Front idler of a rubber track that climbs stairs. It turns the belt back and meets step edges.

- Belt: 48 mm wide, inner face 80.5 mm from the wheel's axis, cords 3.06 mm further out. Teeth at 25 mm pitch along the cords, 5.5 mm high and 11 mm long, in two rows with an 18 mm lane between.
- A guide rail 15 mm wide lies in the lane. Its end reaches into the wheel, to within 64 mm of the axis.
- Fixed 15 mm axle between plates 58 mm apart; spacers can suit any hub.
- Belt pull up to 1,700 N in each of two nearly parallel runs, plus 1,000 N from a step edge. 35 rpm, wet and gritty.
- The belt must not run off outward; the rail guards the other way.
- Low mass. 120 a year.

At the cords the radius is 83.56 mm, a circumference of 525 mm: exactly 21 teeth. So the rim is 161 mm across with 21 round gaps of 6 mm radius, half a millimetre deeper than the teeth.

The rail's end needs a groove. It is 17 mm wide, 1 mm clear on each side, and cut down to 110 mm diameter, which leaves 9 mm under the rail. One flange of 169 mm on the outer side keeps the belt on.

The load adds up to 4,400 N. Two sealed 6202 bearings share it at 2,200 N each, against a static rating of about 3,700. They sit in a 24 mm hub with a shoulder between them.

Both faces are dished to the hub's width to save mass. The wall between groove and dish is 4.3 mm at its thinnest. All this is turned from 6061 bar; only the tooth gaps are milled.

The part in FreeCAD (millimetres):

```python
"""Nose wheel."""

import math
import FreeCAD as App
import Part
from FreeCAD import Vector

BEARINGS = {6001: (12, 28, 8), 6004: (20, 42, 12), 6008: (40, 68, 15), 6201: (12, 32, 10), 6202: (15, 35, 11)}
TIGHT = 0.02  # bearing seats are N7
PULLEY_TEETH, PULLEY_D, PULLEY_W, GAP_D, FLANGE_D, FLANGE_T = 21, 161, 49, 12, 169, 3
GROOVE_W = 17
NOSE_GROOVE_D = 110
DISH_D = 130
NOSE_HUB = 24


def circle_of(count, radius):
    angles = [2 * math.pi * k / count for k in range(count)]
    return [(radius * math.cos(a), radius * math.sin(a)) for a in angles]


def outline(corners):
    """A face in the XZ plane through corners (x, z); a negative third number chamfers the corner."""
    points = [Vector(c[0], 0, c[1]) for c in corners]
    ends = []
    for k, here in enumerate(points):
        if len(corners[k]) > 2:
            size = -corners[k][2]
            back = (points[k - 1] - here).normalize()
            ahead = (points[(k + 1) % len(points)] - here).normalize()
            ends += [here + back * size, here + ahead * size]
        else:
            ends.append(here)
    return Part.Face(Part.makePolygon(ends + ends[:1]))


def turn(*profile):
    """Revolves corners (diameter, z) about Z."""
    face = outline([(p[0] / 2, *p[1:]) for p in profile])
    return face.revolve(Vector(0, 0, 0), Vector(0, 0, 1), 360)


def bearing_bores(bearing, length):
    """The inside of a hub with a bearing in each end, from the top down."""
    _, outer, width = BEARINGS[bearing]
    top = [(outer - TIGHT, length / 2, -0.5), (outer - TIGHT, length / 2 - width), (outer - 4, length / 2 - width)]
    return top + [(p[0], -p[1], *p[2:]) for p in top[::-1]]


def pulley_rim(floor, groove_d):
    """The outside of a pulley with its groove and flange, and the outer dish down to a floor."""
    top, half = PULLEY_W / 2 + FLANGE_T, GROOVE_W / 2
    groove = [(PULLEY_D, -half), (groove_d, -half), (groove_d, half), (PULLEY_D, half)]
    return [(PULLEY_D, -PULLEY_W / 2, -0.5), *groove, (PULLEY_D, PULLEY_W / 2), (FLANGE_D, PULLEY_W / 2, -0.5), (FLANGE_D, top, -0.5), (DISH_D, top), (DISH_D - 2 * (top - floor), floor)]


def tooth_gaps():
    return [Part.makeCylinder(GAP_D / 2, PULLEY_W, Vector(x, y, -PULLEY_W / 2)) for x, y in circle_of(PULLEY_TEETH, PULLEY_D / 2)]


floor = NOSE_HUB / 2
wheel = turn(*bearing_bores(6202, NOSE_HUB), (DISH_D - PULLEY_W + 2 * floor, -floor), (DISH_D, -PULLEY_W / 2), *pulley_rim(floor, NOSE_GROOVE_D))
wheel = wheel.cut(tooth_gaps()).removeSplitter()

result = wheel
Part.show(result)
```
